Roof of a dust collector's blower housing; it carries the drive. Datum: shaft axis and the roof's underside.
- Below: a welded scroll wall, reaching from x = -381 to 390 mm and y = -444 to 351 mm.
- Above: a motor plate on eight M8 bolts, on a 520 mm circle, the first at 22.5°. The 457 mm impeller hangs from it and must lift out with it.
- At x = 390: an upright outlet frame, y = -490 to -50, rising 40 mm above the datum, welded on. Four M8 bolts pass through it at z = 23, y = -468, -336, -204 and -72.
- Loads: a 75 kg drive at 3,450 rpm. Filters hung on the outlet pull the two outer bolts outward with up to 1.8 kN each.
- Nobody can reach inside once the motor plate is on.
- 400 a year.

A flat roof of this size would drum under a running motor, so I turn up all four edges by 40 mm. The lip at the outlet also gives the frame a face to be welded and bolted to.

The plate is 780 x 900 mm, and its middle lies 40 mm to the -y side. One edge is then flush with the outlet frame, and at least 9 mm stands outside the scroll's curved wall. The bend takes 6 mm of that and leaves 3 mm flat for the weld, enough for a 2 mm fillet.

The 480 mm opening passes the impeller with 11.5 mm all round. The eight motor bolts go into nuts welded underneath, since no spanner gets in there.

It is 3 mm S355, laser-cut and bent. Each lip stops 6 mm short of the corner, so the bends don't collide. The outer outlet bolts pull on a lip only 3 mm thick, with the welded frame sharing the load. I want that corner load-tested.

The model, in OpenSCAD:

```openscad
// Upper tray.

$fn = 96;

FRAME = 3;
HOLE_M8 = 9;
TRAY_X = 780;
TRAY_Y = 900;
TRAY_LIP = 40;
TRAY_MID = -40;
SCROLL_H = 200;
OUTLET_Y = -270;
HANGER_BOLT_Y = 198;
OUTLET_ROW = 123;
OUTLET_BOLTS = concat(
    [for (i = [-1, 1], j = [-1, 0, 1]) [i * HANGER_BOLT_Y, j * OUTLET_ROW]],
    [for (i = [-1, 1], j = [-1, 1]) [i * HANGER_BOLT_Y / 3, j * OUTLET_ROW]]
);
MOTOR_FLANGE = [550, 480, 520, 8];  // the opening that the impeller passes

bore = MOTOR_FLANGE[1];
side = 1;
eps = 0.1;

// A rectangle from bottom to top with its two lower corners rounded.
module trough(width, r, bottom, top) {
    hull() {
        for (i = [-1, 1])
            translate([i * (width / 2 - r), bottom + r])
                circle(r);
        translate([-width / 2, top - 1])
            square([width, 1]);
    }
}

// A bent sheet with both edges turned up, centred along its length.
module fold(width, lip, t, length) {
    rotate([90, 0, 0])
        linear_extrude(length, center = true)
            difference() {
                trough(width, 2 * t, 0, lip);
                trough(width - 2 * t, t, t, lip + eps);
            }
}

// A plate with its four edges turned up; each lip stops a notch short of the corner.
module tray(x, y, lip, t, notch) {
    union() {
        rotate([0, 0, 90])
            fold(y, lip, t, x - 2 * notch);
        fold(x, lip, t, y - 2 * notch);
    }
}

module motor_opening() {
    cylinder(h = 24, d = bore, center = true, $fn = 360);
}

module motor_holes() {
    for (i = [0 : MOTOR_FLANGE[3] - 1])
        rotate([0, 0, (2 * i + 1) * 180 / MOTOR_FLANGE[3]])
            translate([MOTOR_FLANGE[2] / 2, 0, 0])
                cylinder(h = 24, d = HOLE_M8, center = true);
}

module outlet_holes() {
    for (p = OUTLET_BOLTS)
        if (p[1] > 0)
            translate([TRAY_X / 2, side * (OUTLET_Y + p[0]), p[1] - SCROLL_H / 2])
                rotate([0, 90, 0])
                    cylinder(h = 24, d = HOLE_M8, center = true);
}

difference() {
    translate([0, side * TRAY_MID, 0])
        tray(TRAY_X, TRAY_Y, TRAY_LIP, FRAME, 2 * FRAME);
    motor_opening();
    motor_holes();
    outlet_holes();
}
```
